- 3,000 a year, one on each hydraulic pump. It closes the spring chamber of the pressure control and carries the setting screw.
- Datum: the valve body's flat end face, 33 mm across; distances run outward from it.
- Valve body: a 27.5 mm seal bore, 3 mm deep with a 28.5 mm mouth, then an M27 × 1.5 thread down to 13.5 mm.
- Spring: 20 mm outside, coming out of the body on the same axis.
- Spring follower: a disc 20.9 mm across and 6 mm thick, with a 5 mm tail 10 mm long on its outer side. Its O-ring, 2 mm cord on a 17.9 mm groove floor, must seal in this part. The disc's inner face sits at 5 mm at 350 bar and 13 mm at 20 bar.
- Setting screw: M8 × 25 with a locknut, pushing on the tail. It must stop at 350 bar; without it, the follower must stay in.
- Spring force: up to 1.17 kN outward.
- Oil at 80 °C, 1 bar above atmosphere.
- Room: 67.5 mm outward, screw included.

Two stops and two seals set nearly every size here. The part is turned from 30 mm hexagon bar in free-cutting steel, then blackened. The bar gives the spanner its flats, and the hexagon's end face, 30 mm across, bears on the body outside the seal bore's 28.5 mm mouth.

- **Bore:** 21 mm, which leaves the follower's 2 mm cord 1.55 mm of height. The mouth opens to 22 mm, so the 21.9 mm ring enters without being cut.
- **Web:** the bore ends at 19 mm, where the follower's disc arrives at 20 bar and is held if the screw comes out. The web's outer face is at 21 mm, level with the tail's tip at 350 bar, so the screw stops there. A 5.3 mm hole passes the tail.
- **Screw thread:** 12 mm of M8 beyond a 3 mm relief, all of it engaged at the highest load.
- **Body joint:** M27 × 1.5, with a 24.4 mm neck under the hexagon for a 24 × 2 mm O-ring. The neck's wall is 1.7 mm; the spring adds at most 1,170 N / 121 mm² = 10 MPa to the tightening stress.

CAD program (FreeCAD, mm):

```python
"""Spring housing."""

import math
import FreeCAD as App
import Part
from FreeCAD import Vector

GROOVE_H = 1.55
LEAD_IN = 0.5
SPRING_ROOM_D = 21
CAP_AF, CAP_D, CAP_L = 30, 33, 36
CAP_FLOOR, CAP_STOP, TAIL_D, RELIEF_D, RELIEF_L = 19, 21, 5, 8.3, 3  # the adjusting screw meets a web at 350 bar
CAP_THREAD = 27
CAP_THREAD_L = 12
CAP_SEAL_D = 27.5
CAP_SEAL_L = 3


def cap_outline():
    r, relief = CAP_THREAD / 2, CAP_SEAL_D / 2 - GROOVE_H
    return [(r - 1.1, -CAP_THREAD_L), (r, 1.1 - CAP_THREAD_L), (r, -CAP_SEAL_L), (relief, -CAP_SEAL_L), (relief, 0),
            (CAP_AF / 2, 0), (CAP_D / 2, 1), (CAP_D / 2, CAP_L - 1), (CAP_AF / 2, CAP_L)]


def turned(outline):
    """Revolves all that lies between the outline and the Z axis."""
    points = [(0, outline[0][1]), *outline, (0, outline[-1][1]), (0, outline[0][1])]
    # the seam runs through the middle of a hexagon flat
    section = Part.Face(Part.makePolygon([Vector(0, r, z) for r, z in points]))
    return section.revolve(Vector(0, 0, 0), Vector(0, 0, 1), 360)


def round_bar(d, z0, z1):
    return Part.makeCylinder(d / 2, z1 - z0, Vector(0, 0, z0))


corner_r = CAP_AF / 2 / math.cos(math.radians(30))
corners = [Vector(corner_r * math.cos(math.radians(60 * i)), corner_r * math.sin(math.radians(60 * i)), -CAP_L)
           for i in range(6)]
hexagon = Part.Face(Part.makePolygon(corners + corners[:1])).extrude(Vector(0, 0, 2 * CAP_L))

cap = turned(cap_outline()).common(hexagon)
for tool in (
    round_bar(SPRING_ROOM_D, -CAP_THREAD_L, CAP_FLOOR),
    turned([(SPRING_ROOM_D / 2 + LEAD_IN, -CAP_THREAD_L), (SPRING_ROOM_D / 2, 3 * LEAD_IN - CAP_THREAD_L)]),
    round_bar(TAIL_D + 0.3, 0, CAP_L),
    round_bar(8, CAP_STOP, CAP_L),
    round_bar(RELIEF_D, CAP_STOP, CAP_STOP + RELIEF_L),
):
    cap = cap.cut(tool)

result = cap.removeSplitter()
Part.show(result)
```
